A bought swivel castor is 48 mm high and has to carry a chassis plate whose underside is 79 mm above the floor; this part fills the difference. The castor has an M8 stem 12 mm long and a flat seat 19 mm across, and an M8 x 16 screw comes down through the 5 mm plate. Allow for 60 N upward at the wheel, which trails 13 mm, together with 24 N of horizontal push at its axle, 17 mm above the floor, when it meets a door strip; each indoor robot has three, so 60 are made a year.

The gap is 79 - 48 = 31 mm, so that is the length. A 20 mm bar with 0.5 mm chamfers leaves end faces 19 mm across, the same as the castor's seat, so the stem is clamped over its full shoulder.

The strip gives 24 x 62 = 1.5 N m at the plate and the trail adds 60 x 13 = 0.8 N m. On a 20 mm section with an 8 mm thread in it that is about 3 MPa. Aluminium 6061-T6 does this lightly.

The post is turned from bar and drilled right through at 6.8 mm, so one hole serves both threads. M8 is tapped 14 mm deep from each end. The stem fills 12 mm and the screw 11 mm, and the two do not meet.

A plain round post would give a spanner no hold while the screw and the castor are tightened. So two flats are milled on it, 17 mm across, from 3 to 12 mm above its lower end; they leave 4.5 mm of wall over the thread and both end faces whole. At their upper edge the strip gives 24 x 43 = 1.0 N m and the trail 0.8 N m, which is still under 3 MPa. The end with the flats goes to the castor, because the sensor arc comes round the front post from 16 mm up.

The model, in build123d:

```python
"""Castor post. Its lower end, which meets the castor's seat 48 mm above the floor, lies on z = 0."""

from build123d import *

TAP_DRILL = {2: 1.6, 3: 2.5, 4: 3.3, 5: 4.2, 6: 5, 8: 6.8}
LEAD = 0.5  # lead-in chamfers
CHASSIS_Z = 79
CASTOR_H = 48
CASTOR_POST_D = 20
CASTOR_STEM = 12
POST_FLATS, POST_FLATS_Z = 17, (3, 12)  # for a spanner, near the castor's end
UP, DOWN = (Align.CENTER, Align.CENTER, Align.MIN), (Align.CENTER, Align.CENTER, Align.MAX)
CUT = Mode.SUBTRACT
FLIP = Rot(180, 0, 0)
CASTOR_POST_L = CHASSIS_Z - CASTOR_H

with BuildPart() as post:
    Cylinder(CASTOR_POST_D / 2, CASTOR_POST_L, align=UP)
    chamfer(post.edges().filter_by(GeomType.CIRCLE), LEAD)
    Cylinder(TAP_DRILL[8] / 2, CASTOR_POST_L, align=UP, mode=CUT)
    with Locations(FLIP, Pos(0, 0, CASTOR_POST_L)):
        Cylinder(4, CASTOR_STEM + 2, align=DOWN, mode=CUT)  # M8
    with Locations((0, 0, POST_FLATS_Z[0])), GridLocations(0, POST_FLATS + 4, 1, 2):  # spanner flats
        Box(CASTOR_POST_D, 4, POST_FLATS_Z[1] - POST_FLATS_Z[0], align=UP, mode=CUT)

result = post.part
```
